Five plastic mouse cages in a row are gripped between two straight aluminium bars, each 916 mm long, and something soft is needed on each bar's face. The cages' rims end in flats 124 mm wide, at 184 mm pitch, and overlap the lowest 17 mm of the bar. One bar stops 5.6 mm short of a nominal cage; the other presses the whole row with 310 N. Cages differ by about 1 mm in length, yet every one must be held, and none scratched. They arrive wet and warm, with traces of detergent. At two bars a robot, 2,000 pieces are needed a year.

The piece has to give way by different amounts at each cage and still press on the shortest. That needs a soft, thick layer, and closed-cell foam also doesn't soak up water. It is a flat strip, so it is cut on a steel-rule die and glued to the bar.

The strip is as long as the bar, 916 mm, and 16 mm high, which keeps it within the 17 mm where bar and rim overlap. The flats of five rims then touch 5 x 124 x 16 = 9,920 mm², and 310 N make 31 kPa.

At 8 mm thick, the foam is squeezed by 2.4 mm in the 5.6 mm gap, or 30%. A grade that gives about 30 kPa at that squeeze balances the force. A cage 1 mm short takes 0.5 mm off each side and still leaves 1.9 mm of squeeze, so it stays held. The corners have a 2 mm radius so that they don't peel.

CAD program (FreeCAD, mm):

```python
"""Clamp pad."""

import FreeCAD as App
import Part
from FreeCAD import Vector

JAW_L = 916
PAD_V0, PAD_V1, PAD_R, PAD_T = -30, -14, 2, 8  # foam of 30 kPa, squeezed 30%, grips long and short cages alike

pad = Part.makeBox(JAW_L, PAD_V1 - PAD_V0, PAD_T, Vector(-JAW_L / 2, PAD_V0, 0))
corners = [
    e for e in pad.Edges
    if abs(e.Vertexes[0].Z - e.Vertexes[1].Z) > PAD_T / 2
]
result = pad.makeFillet(PAD_R, corners)
Part.show(result)
```
